- Locks a press tool's striking head on its threaded post. Three screws draw the ring up towards the head, so the two grip opposite flanks of the thread.
- Datum: underside of the head's rim, on the axis; depths measured down.
- Post: external thread M33 × 1.5, starting 33 mm down at the lowest setting. The ring must stay above that.
- Head: rim 56 mm across; a hub 51.5 mm across hangs 22 mm down. A gap of 1 to 1.5 mm to both rim and hub must stay open.
- Screws: three M5 at 21.5 mm radius, 120° apart, tips 31 mm down, each pulling about 8 kN.
- Head and ring are turned together by oily fingers.
- Shocks of up to 150 hits a minute. 300 a year.

The pull is 24 kN in all. On 9 mm of M33 × 1.5 thread, counting half the cylinder as metal, that is 24,000 / 452 = 53 MPa. A thin nut will do, and the same 9 mm gives each M5 screw 7.5 mm of thread, one and a half diameters, with the gap at 1.5 mm.

A bare nut would sit below the hub, 23 mm or more from the head's rim, and leave the hub open to dirt. I add a skirt that rises around the hub to just under the rim. It is bored 52 mm, which clears the hub by 0.25 mm all round, and has a 2 mm wall. The outside matches the head at 56 mm, so fingers grip both at once. The top 8.5 mm is knurled and ends in a shallow groove.

The ring is 31 mm high overall. It is turned from toughened 42CrMo4 bar, knurled while still solid, then bored, threaded and blackened. With no quench afterwards, the thin skirt stays round.

The part in FreeCAD (millimetres):

```python
"""Lock ring, skirt up.

The origin is on the axis at the ring's underside, 32 to 32.5 mm below the head's rim; Z points up.
"""

import math

import FreeCAD as App
import Part
from FreeCAD import Vector

GROOVE_R = 1.5
EDGE = 0.5
THREAD_D = 33
FEMALE_D = THREAD_D + 0.15
HEAD_D = 56
HEAD_CHAMFER = 1.5
RING_NUT_H, RING_BORE_D = 9, 52  # a thin lock nut whose skirt covers the hub
HUB_H = 22
RING_H = RING_NUT_H + HUB_H
RING_KNURL_H, KNURL_GROOVE_DEPTH = 8.5, 0.5  # the ring's knurled band ends in a groove
LOCK_SCREW = 5
LOCK_SCREWS = [
    Vector(21.5 * math.cos(math.radians(a)), 21.5 * math.sin(math.radians(a)), 0)
    for a in (0, 120, 240)
]


def rims(part):
    """The round edges of a part, from the lowest up."""
    circles = [e for e in part.Edges if isinstance(e.Curve, Part.Circle)]
    return sorted(circles, key=lambda e: e.CenterOfMass.z)


ring = Part.makeCylinder(HEAD_D / 2, RING_H)  # knurled on the lathe, drawn plain
ring = ring.makeChamfer(EDGE, [rims(ring)[0]])
ring = ring.makeChamfer(HEAD_CHAMFER, [rims(ring)[-1]])
ring = ring.cut(
    Part.makeTorus(
        HEAD_D / 2 - KNURL_GROOVE_DEPTH + GROOVE_R,
        GROOVE_R,
        Vector(0, 0, RING_H - RING_KNURL_H),
    )
)
ring = ring.cut(Part.makeCylinder(RING_BORE_D / 2, HUB_H, Vector(0, 0, RING_NUT_H)))
ring = ring.cut(Part.makeCylinder(FEMALE_D / 2, RING_H))
for point in LOCK_SCREWS:
    ring = ring.cut(Part.makeCylinder(LOCK_SCREW / 2, RING_H, point))

result = ring
Part.show(result)
```
